Two-part V-clamps join the links of a robot arm. Where the halves meet, a 1.2 mm split stays open on each side, and dust and oil mist can creep through it to the joint. Fill that split.

Measure from the centre of the M5 screw that crosses it. The clamp's section reaches 5.5 mm outward, where a rubber band covers it, and 8.5 mm inward. It is 11 mm wide on one clamp size and 13 mm on the other. The two flanges inside form a ridge whose tip lies 6 mm inward of the screw. The tip is 4.4 mm wide, and its flanks widen inward at 30°. These figures hold for both sizes.

The split may vary by a few tenths as the screws are tightened evenly. Each arm has twelve splits, so 48,000 a year.

Foam 1.8 mm thick, squeezed to 1.2 mm, gives up a third of its thickness and still fills the split if that varies by a few tenths. It adds next to nothing to the screws' load.

The pad is 14.4 x 11.4 mm and stands 0.2 mm past the clamp's section inward and outward, so that it touches the rubber band. Its inner end has a notch shaped like the ridge but 0.1 to 0.2 mm tighter, which presses the foam on the tip and both flanks.

Both clamp sizes have the same distance from screw to ridge, so one pad serves both. It overhangs the narrow clamp by 0.2 mm a side and stays 0.8 mm inside the wide one. A 5.2 mm hole passes the screw. At 48,000 a year it is cut on a steel-rule die, with 0.6 mm corners.

The model, in CadQuery:

```python
"""Clamp seal. It fills the split between two clamp halves, and presses on the tips and flanks of the ridges."""

import math
import cadquery as cq

FLANK = 30
RIDGE_TIP = 2.2
FOAM_T = 1.8
RIDGE = 44.5


def tan(angle):
    return math.tan(math.radians(angle))


clamp_screw_x = RIDGE + 6

half, tip = 5.7, RIDGE - clamp_screw_x - 0.2
side = [(half, half), (tip - 2.5, half), (tip - 2.5, RIDGE_TIP - 0.1 + 2.5 * tan(FLANK)), (tip, RIDGE_TIP - 0.1)]

result = (
    cq.Workplane("XY")
    .polyline(side + [(x, -y) for x, y in side[::-1]])
    .close()
    .extrude(FOAM_T)
    .edges("|Z")
    .fillet(0.6)
    .faces(">Z")
    .workplane(origin=(0, 0, 0))
    .hole(2 * 2.6)
)
```
